This is the skirting along the left side of a bookcase's base. Heights are from the floor and lengths from the wall.

- The side is 450 mm long. Its panel is solid wood, 20 mm thick, with upright grain, and moves up to 4 mm from front to back over the year. The front 22 mm belongs to a frame that keeps its place.
- The panel has two countersunk slots for 4 mm screws from inside, 45 mm high, at 110 and 280 mm.
- At 450 mm it meets the front skirting at a right-angled outside corner. The front length copies this part's section. It must cover the gap under a rail whose lower edge is 80 mm high, and stay below a door opening at 150 mm.
- It takes knocks from shoes and vacuum cleaners.
- 60 are needed each year.

Two things set the section: the gap in front and the moving panel behind. At 100 mm high it laps the front rail by 20 mm and stays 50 mm below the door opening. It is pine, 20 mm thick and flat up to 81 mm, where the knocks come. Above that the edge is moulded back with a round, a hollow and a smaller round, ending 3 mm thick at the top.

The wall end is square and the front end is mitred at 45°. Only the front is glued, to the frame and the mitre. Further back, two pilots 16 mm deep meet the panel's slots. A 4 × 35 screw passes through 20 mm of panel and enters 15 mm, so the panel can move behind the plinth without splitting. The length is mitred on the saw and its edge routed.

CAD program (CadQuery, mm):

```python
"""Left end plinth."""

import cadquery as cq

WING_DEPTH, STEP = 450, 100
PILOT = {3: 2, 4: 2.6}
MOULDING_PILOT = 16
END_SCREWS = (110, 280)  # from the back, through slots into the end mouldings
PLINTH_SCREW = 45

# A length along x, which projects toward -y
moulding = (
    cq.Workplane(cq.Plane((0, 0, 0), (0, -1, 0), (-1, 0, 0)))
    .moveTo(0, 0)
    .lineTo(20, 0)
    .lineTo(20, 81)
    .radiusArc((14, 87), -6)
    .radiusArc((8, 95), 10)
    .radiusArc((3, 100), -5)
    .lineTo(0, 100)
    .close()
    .extrude(-(WING_DEPTH + STEP))
)

# The mitre at the front end
mitre = (
    cq.Workplane("XY")
    .polyline([
        (WING_DEPTH - STEP, STEP),
        (WING_DEPTH + 2 * STEP, -2 * STEP),
        (WING_DEPTH + 2 * STEP, STEP),
    ])
    .close()
    .extrude(2 * STEP, both=True)
)

# Pilot holes in the back
pilots = (
    cq.Workplane("XZ")
    .pushPoints([(x, PLINTH_SCREW) for x in END_SCREWS])
    .circle(PILOT[4] / 2)
    .extrude(MOULDING_PILOT)
)

result = moulding.cut(mitre).cut(pilots)
```
